Cushion the motor end of a quadcopter's arm against concrete, and give the craft a foot to land on.

Datum: rotor axis, u outward, v across, ground at z = 0. The arm's pad fills z 6 to 11. Its outline runs (12.6, 3), (15.8, 8), (11, 12.9), (1.5, 9.6), (-5.7, 11), (-11.5, 5.8), (-18, 5), and on the other side (12.6, -3), (12.2, -8), (9.3, -10.8), (1.5, -9.6), (-5.7, -11), (-11.5, -5.8), (-18, -5).

Four M3 x 10 button-head screws on a 16 mm circle, at u and v ±5.66, come up through your part and the arm into a 3 mm motor foot. Heads are 5.7 across and 1.65 high. The screws must stay tight, and a key must reach the motor's centre.

The motor's bell turns above z 14.6. A hard landing puts 20 N on each foot. This hand: 24,000 a year.

The guard must give way in a crash while the motor screws stay tight, and one soft material can't do both. So the body is moulded in TPU, and its 2 mm floor has four 4.4 mm holes for pressed-in steel spacers, 4.5 mm across. The screws clamp on steel. The 2 mm floor also lets a 10 mm screw end level with the 3 mm motor foot.

A wall of about 2 mm follows the pad with 0.1 mm of play. Its top rises 5 degrees toward the horns, where knocks arrive, and stays below the bell.

Under the floor a skid reaches the ground and tapers to 2.0 x 7.2 mm. A 20 N landing presses it with 20 / 14.4 = 1.4 MPa. The screw heads sit in a recess, 2.35 mm off the ground. A 7 mm hole lets the key through.

The outline is widest at z 5.6, so the mould parts there.

The model, in CadQuery:

```python
"""Arm guard. For the front right and the rear left arm."""

import cadquery as cq

BOTTOM_Z = 3
PLATE_T = 3
ARM_T = 5
ARM_Z = BOTTOM_Z + PLATE_T
MAIN_Z = ARM_Z + ARM_T
ARM_W = 10
PAD_NECK = [(1.5, 9.6), (-5.7, 11), (-11.5, 5.8), (-18, ARM_W / 2)]
PAD_HORNS = [(12.6, 3), (15.8, 8), (11, 12.9)], [(12.6, 3), (12.2, 8), (9.3, 10.8)]  # the long one points forward on the front arms and aft on the rear ones
MOTOR_PCD, MOTOR_OPENING = 16, 7  # standard 16 mm foot of a 2207 motor
GUARD_FLOOR, GUARD_TOP, GUARD_WAIST, GUARD_SOLE, GUARD_RECESS = 2, 9.5, 5.6, 2.4, 17.5
GUARD_CORNER_R, GUARD_TOP_R, GUARD_SOLE_R, GUARD_TUCK = 3.2, 1.3, 1.8, 0.9
GUARD_RAKE = 5  # the wall rises from the arm toward the horns
GUARD_FOOT = (11.2, 3.8, 9)  # place, length and width of the skid under it
GUARD_NECK = [(1.3, 11.8), (-6.5, 13.1), (-13.2, 7.1)]
GUARD_HORNS = [(14.9, 2), (18.7, 8.6), (11.8, 15.8)], [(14.9, 2), (14.3, 9.2), (10, 13.3)]
SPACER_D, SPACER_GRIP = 4.5, 0.1  # steel spacers through the guard's floor take the clamp of the motor screws
SEAT_PLAY = 0.1


def anticlockwise(points):
    area = sum(a[0] * b[1] - b[0] * a[1] for a, b in zip(points, points[1:] + points[:1]))
    return points if area > 0 else points[::-1]


def grown(points, by):
    """An outline moved outward, with mitred corners."""
    points, out = anticlockwise(points), []
    for a, b, c in zip(points[-1:] + points, points, points[1:] + points[:1]):
        m, n = ((cq.Vector(*q) - cq.Vector(*p)).normalized().cross(cq.Vector(0, 0, 1)) for p, q in ((a, b), (b, c)))
        shift = (m + n) * (by / (1 + m.dot(n)))
        out.append((b[0] + shift.x, b[1] + shift.y))
    return out


def outline(points, z, radius):
    sketch = cq.Sketch().polygon(points + points[:1]).vertices().fillet(radius)
    return sketch.moved(cq.Location(cq.Vector(0, 0, z)))


def drafted(points, start, end, lean):
    """An outline at start that grows by lean a side until end."""
    return (
        cq.Workplane("XY", origin=(0, 0, start))
        .polyline(anticlockwise(points)).close()
        .workplane(offset=end - start)
        .polyline(grown(points, lean)).close()
        .loft(ruled=True)
    )


def horned(horns, neck, hand):
    """The end of an arm, from one edge round to the other; the long horn lies toward hand x v."""
    upper, lower = (horn + neck for horn in horns[::hand])
    return [(u, -v) for u, v in lower[::-1]] + upper


def guard_seat():
    """The room for the arm's motor pad."""
    return drafted(grown(horned(PAD_HORNS, PAD_NECK + [(-24, ARM_W / 2)], 1), SEAT_PLAY), ARM_Z, MAIN_Z + 1, 0.1)


rim, floor = horned(GUARD_HORNS, GUARD_NECK, 1), ARM_Z - GUARD_FLOOR

below_top = (
    cq.Workplane("XY", origin=(0, 0, GUARD_TOP))
    .transformed(rotate=(0, -GUARD_RAKE, 0))
    .rect(60, 60)
    .extrude(-20)
)

foot_x, foot_length, foot_width = GUARD_FOOT
foot = (
    cq.Workplane("XY", origin=(foot_x, 0, floor))
    .rect(foot_length, foot_width)
    .workplane(offset=-floor)
    .rect(foot_length - 2 * 0.9, foot_width - 2 * 0.9)
    .loft(ruled=True)
)

# recess for the screw heads
recess = (
    cq.Workplane("XY", origin=(0, 0, floor))
    .placeSketch(cq.Sketch().rect(GUARD_RECESS, GUARD_RECESS).vertices().fillet(3.1))
    .extrude(-floor, taper=-1.5)
)

opening = cq.Workplane("XY", origin=(0, 0, floor)).circle(MOTOR_OPENING / 2).extrude(GUARD_FLOOR)
spacers = (
    cq.Workplane("XY", origin=(0, 0, floor))
    .polarArray(MOTOR_PCD / 2, 45, 360, 4)
    .circle((SPACER_D - SPACER_GRIP) / 2)
    .extrude(GUARD_FLOOR)
)

guard = (
    cq.Workplane("XY")
    .placeSketch(
        *(
            outline(grown(rim, -inset), z, GUARD_CORNER_R)
            for z, inset in ((GUARD_SOLE, GUARD_TUCK), (GUARD_WAIST, 0), (MAIN_Z + 1, 0.2))
        )
    )
    .loft(ruled=True)
    .intersect(below_top)
    .faces(">Z").edges().fillet(GUARD_TOP_R)
    .faces("<Z").edges().fillet(GUARD_SOLE_R)
    .union(foot)
    .cut(guard_seat())
    .cut(recess)
    .cut(opening)
    .cut(spacers)
)

result = guard
```
